An underwater glider turns slow sinking and rising into forward travel with two fixed wings, one each side. Design one that serves both sides; 40 are needed a year.

- x is measured outward from the hull's axis, y aft from the middle of the root seat.
- The root is clamped in a slot 6 mm high and 150.7 mm long, which is open from x = 106 to x = 126.
- Three M5 screws cross the slot at x = 118, at y = −45, 8 and 45.
- At least 0.025 m² must stand outside the slot, and the tip must stay within x = 450.
- Lift is only a few newtons, but people lean on the tip: 100 N up or down.
- It lives in sea water beside anodised aluminium, and is handled with bare hands.
- It must not be possible to fit it back to front.

Handling sets the strength, not lift. A flat plate is enough at this speed, and it can be turned over to serve the other side. Phenolic laminate does not corrode or form a couple with the aluminium. I rout it from 6 mm sheet, which fills the slot.

The chord tapers from 150 mm at the root to 72 mm at x = 390, with a straight trailing edge. That puts 0.029 m² outside the slot. With 100 N at the tip, the moment at the screw line is 100 × 272 = 27 N m. Less three 5.5 mm holes, the section there has a modulus of 785 mm³, so it sees 35 MPa, well within the laminate's bending strength.

The middle hole follows the screw 8 mm off centre, so a wing put in back to front does not line up. All long edges are rounded 2 mm from both faces, and the tip corners have a 12 mm radius, for hands and for flow.

The model, in build123d:

```python
"""Wing."""

from collections import namedtuple
from build123d import *

Bore = namedtuple("Bore", "at along d depth through tap pitch thread reamed", defaults=(0, 0, 0, False))
CLEAR = {2: 2.2, 3: 3.4, 4: 4.5, 5: 5.5, 6: 6.6}
DOWN = (0, 0, -1)
DRILL_POINT = 0.3


def drilled(spots, z, d, depth, along=DOWN, through=True):
    return [Bore((*spot, z), along, d, depth, through) for spot in spots]


SPAN, WING_ROOT_X, WING, WING_EDGE_R, WING_TIP_R = 780, 108.5, 6, 2, 12
ROOT_CHORD = 150
TIP_CHORD = 72
WING_BOLT_X = 118
WING_BOLT_PITCH = 45
WING_KEY = 8  # the middle screw stands off centre, so that a wing fits one way only
WING_HOLES = drilled([(WING_BOLT_X, y) for y in (-WING_BOLT_PITCH, WING_KEY, WING_BOLT_PITCH)], WING / 2, CLEAR[5], WING)


def cutters(holes):
    """What drill, tap and reamer take away."""
    solids = []
    for hole in holes:
        r = hole.d / 2
        side = [(r + 0.3, 0), (r, 0.3)] if hole.reamed else [(r, 0)]
        if hole.tap:
            side = [(hole.tap / 2, 0), (hole.tap / 2, hole.thread)] + ([] if hole.through else [(r, hole.thread)])
        if side[-1][1] < hole.depth:
            side.append((r, hole.depth))
        tip = hole.depth + (0 if hole.through else DRILL_POINT * hole.d)
        section = Face(Wire.make_polygon([(x, 0, z) for x, z in [(0, 0), *side, (0, tip)]]))
        solids.append(Plane(hole.at, z_dir=hole.along) * Solid.revolve(section, 360, Axis.Z))
    return solids


def wing_outline():
    trailing = ROOT_CHORD / 2
    with BuildSketch() as plan:
        Polygon((WING_ROOT_X, -trailing), (SPAN / 2, trailing - TIP_CHORD), (SPAN / 2, trailing), (WING_ROOT_X, trailing), align=None)
        fillet(plan.vertices().group_by(Axis.X)[-1], WING_TIP_R)
        fillet(plan.vertices().group_by(Axis.X)[0], 2 * WING_EDGE_R)
    return plan.sketch


with BuildPart() as wing:
    extrude(wing_outline(), WING / 2, both=True)
    fillet(wing.edges().filter_by(Axis.Z, reverse=True), WING_EDGE_R)
    add(cutters(WING_HOLES), mode=Mode.SUBTRACT)

result = wing.part
```
